A sheet panel closes each of two sides of a welded pedestal. It is 644.4 mm long and hangs between two rails nominally 646 mm apart, but welding moves that opening by up to 1.5 mm either way. Please design the packing that goes between panel and rail, at both ends of both panels: 1,600 a year at the nominal fit.

At each end the panel has a flat lip, 116 mm wide and 22 deep, with two 5.5 mm holes 80 mm apart, 10 mm from its free edge. M4 screws pass them into threads in the rail. The fitter should be able to adapt the packing to the frame in front of him. It carries only the screws' clamping force, indoors, and shouldn't show.

Nominally 1.6 mm is left over, or 0.8 at each end, so I make the strip from 0.8 mm sheet. With a narrow opening the fitter leaves strips out, and with a wide one he doubles them. That covers 0 to 3.2 mm in all, or 1.6 either way, in steps of 0.8. The widest opening leaves 3.1 mm, which takes three strips, not four. What is left over is always under 0.8 mm, or 0.4 at each end if shared, and the screws close it by bending the lips slightly.

The strip is 100 × 12 mm with 2 mm corners. It spans both screws, so one piece packs the whole lip, and it stays inside the lip's 116 × 22 mm, out of sight. Two 4.5 mm holes, 80 apart, clear the M4 screws and keep it from slipping out.

It is laser-cut from DC01, which doesn't creep under a screw as plastic would, then tumbled to take off the burr, since a burr would add to so thin a packing. Zinc plating keeps rust off the painted faces.

The model, in CadQuery:

```python
"""Panel shim."""

import cadquery as cq

SIDES = (-1, 1)
CLEARANCE = {3: 3.4, 4: 4.5, 5: 5.5, 6: 6.6, 8: 9, 10: 11}

SHIM, SHIM_STRIP = 0.8, (12, 100)  # a strip between panel and rail, of the gauge that takes up the frame's tolerance
SCREEN_HOLES = 80


result = (
    cq.Workplane("XY")
    .box(*SHIM_STRIP, SHIM, centered=(True, True, False))
    .edges("|Z")
    .fillet(2)
    .faces(">Z")
    .workplane(origin=(0, 0, SHIM))
    .pushPoints([(0, s * SCREEN_HOLES / 2) for s in SIDES])
    .hole(CLEARANCE[4])
)
```
